An encoder has to look at the free end of a joint motor, and this part holds it there. Take the joint's axis as origin, x towards the motor, and heights from the joint's output face. The motor's axis is at x = 110; it is 89 mm across and its free end lies at height 10, with a magnet holder that reaches down to 6. The encoder is 4 mm thick, is held by two M3 screws at 10 mm either side of the motor's axis, and needs a 1 mm gap to the holder and its chip within 0.2 mm of the axis. The only footing is the bearing housing's face at height 42, where two 6 mm reamed seats, 3.5 mm deep with M3 threads below, lie at x = 67, y = ±25. A guard ring of 65 mm radius turns about the joint's axis between heights -12 and 5.5. Loads are slight, but walking shakes everything. Yearly need: four.

The 0.2 mm on the chip decides the method: I mill it in one piece from 7075 and locate it by spigots, since screws in clearance holes could drift by more than that.

Two 9 mm legs rise from the carrier's face at height 1 to the housing at 42, each with a 5.97 mm spigot 2.5 mm long for its seat. The legs pass the motor with about 0.7 mm to spare and the guard ring with 2 mm, so they can't be thicker. Each is counterbored up to height 28, so that an M3 × 25 screw reaches the thread.

A straight bar from leg to leg would cross the guard ring's path at x = 65. Instead two 10 mm wide arms, 3 mm thick, run from the legs to a small plate under the motor's axis, and the ring turns in the space between them. The encoder's own holes are 3.2 mm, closer than usual for M3, to keep the chip near the axis.

The model, in CadQuery:

```python
"""Motor encoder bridge."""

import math
import cadquery as cq

CLEAR = {2: 2.4, 3: 3.4, 4: 4.5, 5: 5.5, 6: 6.6, 8: 8.4}
COUNTERBORE = {3: 6.5, 4: 8, 5: 10, 6: 11, 8: 15}
PLATE_FOOT = 42
MOTOR_OFFSET = 110
MOTOR_END = 10
ENCODER_LEGS, ENCODER_HOLES = [(67, 25), (67, -25)], [(0, 10), (0, -10)]
SPIGOT_D, SPIGOT_L, LEG_D, CLOSE_M3 = 6, 2.5, 9, 3.2  # an encoder's carrier stands in two reamed seats, and holds the chip within 0.2 of the axis


def post(d, z0, z1, spots):
    return cq.Workplane("XY", origin=(0, 0, z0)).pushPoints(spots).circle(d / 2).extrude(z1 - z0)


ENCODER_T = 4
CARRIER_T = 3
AIR_GAP = 1
HOLDER_T = 4
CARRIER_FACE, LEG_HEAD = MOTOR_END - HOLDER_T - AIR_GAP - ENCODER_T, 28


def carrier_legs(piece, spots, foot, face):
    """Legs from an encoder's carrier, whose spigots go into the seats in that face."""
    way = math.copysign(1, face - foot)
    return (
        piece.union(post(LEG_D, foot, face, spots))
        .union(post(SPIGOT_D - 0.03, face, face + way * SPIGOT_L, spots))
        .cut(post(CLEAR[3], foot - way * CARRIER_T, face + way * SPIGOT_L, spots))
    )


def make_motor_encoder_bridge():
    """Two arms, which leave the way free for the stop guard."""
    (x, y), foot, (_, reach) = ENCODER_LEGS[0], CARRIER_FACE - CARRIER_T, ENCODER_HOLES[0]
    piece = (
        cq.Workplane("XY", origin=(MOTOR_OFFSET - 1, 0, foot))
        .rect(12, 2 * reach)
        .extrude(CARRIER_T)
    )
    length = math.hypot(MOTOR_OFFSET - x, y - reach) + 10
    angle = math.degrees(math.atan2(reach - y, MOTOR_OFFSET - x))
    for side in (1, -1):
        arm = (
            cq.Workplane("XY", origin=((x + MOTOR_OFFSET) / 2, side * (y + reach) / 2, foot))
            .slot2D(length, 10, side * angle)
            .extrude(CARRIER_T)
        )
        piece = piece.union(arm)
    piece = (
        piece.edges("|Z")
        .filter(lambda e: abs(e.Center().x - MOTOR_OFFSET + 7) < 0.01)
        .fillet(6.5)
    )
    piece = carrier_legs(piece, ENCODER_LEGS, CARRIER_FACE, PLATE_FOOT)
    piece = piece.cut(post(COUNTERBORE[3], foot, LEG_HEAD, ENCODER_LEGS))
    return piece.cut(post(CLOSE_M3, foot, CARRIER_FACE, [(MOTOR_OFFSET + u, v) for u, v in ENCODER_HOLES]))


result = make_motor_encoder_bridge()
```
